Printed plastic creeps under a tightened screw, and the screw works loose. This small part carries the clamping force past the plastic in a robot hand's palm.

- Screw: M2.5 cap screw, head 4.5 mm across, tightened to about 1 kN.
- Plastic: 1.5 mm thick at the screw, with a reamed hole of 3.97 mm and a counterbore of 5.5 mm above it. The part must stay in the plastic when the screw is out, and must hold the plastic down.
- Below: a flat aluminium face with a 2.7 mm clearance hole, yield strength 276 MPa.
- Room in the counterbore: 4 mm deep, of which the screw's head takes 2.5 mm.
- Dry indoor use; 420 a year.

A flanged sleeve does all three jobs. Its body is 4 mm across and 1.5 mm long, equal to the plastic's thickness, so its foot reaches the aluminium as the flange reaches the plastic. The 0.03 mm of interference in the reamed hole keeps it in place during service.

The 2.6 mm bore just passes the screw, which leaves the most metal under load. The foot has a 0.1 mm chamfer to enter the hole. It therefore stands on a ring from 2.7 to 3.8 mm, or 5.6 mm², and 1 kN presses the aluminium with about 180 MPa, below its yield.

The flange is 5.3 mm across, 0.2 mm under the counterbore, and 0.5 mm thick. With the screw's head it fills 3 of the 4 mm of depth. The shape is round throughout, so it is turned from bar in stainless 303, which cuts cleanly and doesn't rust.

CAD program (CadQuery, mm):

```python
"""Case sleeve."""

import cadquery as cq

SLEEVE_BORE = 2.6
SLEEVE_D = 4
SLEEVE_FLANGE = 5.3
SLEEVE_FLANGE_T = 0.5
SLEEVE_CHAMFER = 0.1
PLATE_TOP = 5.5
CASE_SEAT = 4
length = PLATE_TOP - CASE_SEAT

result = (
    cq.Workplane("XY")
    .circle(SLEEVE_D / 2)
    .extrude(-length)
    .faces("<Z")
    .edges()
    .chamfer(SLEEVE_CHAMFER)
    .union(cq.Workplane("XY").circle(SLEEVE_FLANGE / 2).extrude(SLEEVE_FLANGE_T))
    .faces(">Z")
    .workplane(origin=(0, 0, 0))
    .hole(SLEEVE_BORE)
)
```
